On the side of a pipette's handle, this part gives the thumb lever that throws off the tips its pivot and end stop. All sizes run from the pivot's centre. The lever is 3.6 mm thick, with a 6.2 mm hub on a 2 mm knurled pin, and its knee pin, 18.3 mm away, swings from 43° to 8° above the handle's axis. There a link's forked end, 8 mm wide with a 3.9 mm gap and a 2.6 mm radius round the knee, must land. The handle closes from two halves about the lever's middle plane, leaving a window 8.2 mm wide, from 27.4 mm on the knee's side to 4.4 mm beyond the pivot. The wall's inside lies 3.3 mm below the pivot; its outside climbs evenly from 1.5 mm below it, 22.3 mm toward the knee, to 1.9 mm above, 5 mm beyond. The thumb may press with 100 N. Yearly need: 5,000.

The handle's halves close on this piece from both sides, so it needs no screws: two flanges, 10 mm wide, lie outside and inside the wall and are trapped when the shells meet. At the knee's end, 1.94 mm is left between them for the 1.8 mm wall.

The body is a trough, 3.9 mm wide at its floor, into which the 3.6 mm lever sinks. Its floor is level with the wall's inside face, 0.2 mm under the hub's circle. The link's fork is wider than the trough, so at the end of the swing its two cheeks land on the trough's rims, and the thumb's force goes into the mount.

The pin presses into 1.96 mm holes in side walls 2 mm thick. If the pin took all 100 N, the walls would see 100 / (2 × 2 × 2) = 12.5 MPa, which acetal carries. The mould parts in the middle plane, and one slide forms the trough.

The model, in FreeCAD:

```python
"""Lever mount. A black trough between the shells; its two flanges grip their wall."""

import math

import FreeCAD as App
import Part
from FreeCAD import Vector

DRAFT, WALL = 1, 1.8
PIN_TIGHT = 1.96
LEFT = 12.5
PIVOT = (82.3, 14)
LINK_W = 8
FORK_GAP = 3.9
HUMP = [(60, LEFT), (87.3, 15.9)]
MOUNT_X0, MOUNT_X1 = 55, 86.6


def inset(points, distance):
    """A counterclockwise outline with each side moved inward by distance."""
    moved = []
    for i, point in enumerate(points):
        u = (point - points[i - 1]).normalize()
        v = (points[(i + 1) % len(points)] - point).normalize()
        moved.append(point + (v - u) * (distance / u.cross(v).z))
    return moved


def prism(points, z0, z1, draft=DRAFT):
    """A counterclockwise outline at height z0, drawn up to z1 and narrowing by its draft on the way."""
    base = [Vector(x, y, z0) for x, y in points]
    rise = Vector(0, 0, z1 - z0)
    end = [p + rise for p in inset(base, (z1 - z0) * math.tan(math.radians(draft)))]
    wires = [Part.makePolygon(outline + outline[:1]) for outline in (base, end)]
    return Part.makeLoft(wires, True, True)


def from_pin(pin, *points):
    return [(x - pin[0], y - pin[1]) for x, y in points]


def trough(x0, x1, y0):
    """A slot for the thumb lever, opening toward +Y."""
    w = FORK_GAP / 2
    slot = prism([(x0, -w), (x1, -w), (x1, w), (x0, w)], y0, y0 + 25, -0.5)
    return slot.rotated(Vector(0, 0, 0), Vector(1, 0, 0), -90)


def mount_trough():
    return trough(MOUNT_X0 + 3 - PIVOT[0], MOUNT_X1 - 0.9 - PIVOT[0], LEFT - WALL - PIVOT[1])


(x0, y0), (x1, y1) = HUMP
floor, half = LEFT - WALL - 0.12, LINK_W / 2
top = [(x1, y1 + 0.9), (x0, y0 + 0.9), (MOUNT_X0 - 1.5, y0 + 0.9)]

web = prism(from_pin(PIVOT, (MOUNT_X0, floor - 0.5), (MOUNT_X1, floor - 0.5), (MOUNT_X1, y1 + 0.3), (x0, y0 + 0.4), (MOUNT_X0, y0 + 0.4)), 0, half)
outer_flange = prism(from_pin(PIVOT, *[(x, y - 0.88) for x, y in top[::-1]], *top), 0, half + 1, 0.5)
inner_flange = prism(from_pin(PIVOT, (MOUNT_X0 - 1, floor - 1.2), (MOUNT_X1 + 1, floor - 1.2), (MOUNT_X1 + 1, floor), (MOUNT_X0 - 1, floor)), 0, half + 1, 0.5)

part = web.fuse(outer_flange).fuse(inner_flange)
part = part.fuse(part.mirror(Vector(0, 0, 0), Vector(0, 0, 1))).removeSplitter()
part = part.cut(mount_trough())
part = part.cut(Part.makeCylinder(PIN_TIGHT / 2, LINK_W, Vector(0, 0, -half)))

result = part
Part.show(result)
```
